A servo motor's rear housing ends in an open rim that must be closed against dust and splashing water, and opened again to reach the resolver. Seen from the shaft's axis, the rim is a cross 98.6 mm over its arms, each arm 60 mm wide, with the upper one cut at 49 mm; it has M3 threads at (±26, ±45) and (±45, ±14) and carries a 1 mm rubber gasket that should be squeezed to 0.8 mm. Nothing inside comes nearer than 9 mm to the rim's plane, some 20 mm is free behind it, and 3,000 motors a year need one.

Nothing inside needs extra depth, so a flat plate is enough. It is laser cut from 5052-H32, which takes the cross-shaped outline without a tool; at 3,000 a year a pressing or casting die would not earn its price.

The outline repeats the rim's, so the gasket is backed over its whole width. Eight 3.4 mm holes match the M3 threads.

The thickness follows from the gasket. The screws stand up to 52 mm apart along the upper and lower arms, and between them the plate alone must keep the rubber pressed. Squeezed by a fifth, rubber of 50 Shore A presses back with about 2 MPa, or 7 N on each millimetre of the lower arm's rim, which is 3.7 mm wide. Under that load the plate's edge, taken as a strip 20 mm wide and 3 mm thick on two supports, would bow by 5 × 7 × 52⁴ / (384 × 70,000 × 45) = 0.21 mm, as much as the whole squeeze. The rubber eases as the plate bows, so it stays pressed without ribs or a folded edge, but midway between the screws only about half as much as beside them. The 0.8 mm is therefore not held there. The upper arm's rim is 5.5 mm wide and pushes harder, so its middle is the weakest spot of the seal: spray the first covers there before the rest are cut. A 2 mm plate would be less than a third as stiff, and could let the rubber go.

To hold the squeeze, the plate must become 6 mm thick. Eight times as stiff, it would bow by 0.21 / 8 = 0.03 mm at the lower arm, and by 0.08 mm at the upper one even if the rubber there pushed three times as hard. It needs M3 screws 12 mm long, which reach 12 − 6 − 0.8 = 5.2 mm into the threads.

CAD program (build123d, mm):

```python
"""Rear cover."""

from math import cos, radians, sin, tan
from build123d import *

FRAME = 100
ARM_EDGE_R = 1
THREADS = {3: (0.5, 2.5, 3.4), 4: (0.7, 3.3, 4.5), 6: (1, 5, 6.6), 16: (1.5, 14.5, 16.5), 20: (1.5, 18.5, 20.5)}
REAR_L = 67
REAR_ARM_HALF, REAR_SCOOP_R = 30.8, 11.3
REAR_DRAFT = 0.6
BOX_SEAT = 49
COVER_T = 3
COVER_RIB_AT = (45, 14)
COVER_SCREWS = [(i * x, j * y) for x, y in ((26, 45), COVER_RIB_AT) for i in (1, -1) for j in (1, -1)]


def slope(angle):
    return tan(radians(angle))


def polar(radius, angle):
    return radius * cos(radians(angle)), radius * sin(radians(angle))


def turned_by(corners, angle):
    c, s = polar(1, angle)
    return [(x * c - y * s, x * s + y * c, r) for x, y, r in corners]


def four_times(corners):
    return [corner for angle in range(0, 360, 90) for corner in turned_by(corners, angle)]


def outline(corners, plane=Plane.XY):
    """A face through corners (x, y, radius), given counterclockwise."""
    with BuildSketch(plane) as face:
        with BuildLine():
            FilletPolyline(*[c[:2] for c in corners], radius=[c[2] for c in corners], close=True)
        make_face()
    return face.sketch


def cross_corners(inset=0, top=FRAME):
    """The rear housing's outline at its joint face, drawn in by inset; top cuts its upper arm lower."""
    reach, half = FRAME / 2 - inset, REAR_ARM_HALF - inset
    corners = four_times([(reach, -half, ARM_EDGE_R), (reach, half, ARM_EDGE_R), (half, half, REAR_SCOOP_R + inset)])
    return [(x, min(y, top), r) for x, y, r in corners]


REAR_INSET = REAR_L * slope(REAR_DRAFT)


def cover_corners():
    return cross_corners(REAR_INSET, top=BOX_SEAT)


with BuildPart() as cover:
    extrude(outline(cover_corners()), COVER_T)
    with Locations(*COVER_SCREWS):
        Hole(THREADS[3][2] / 2)

result = cover.part
```
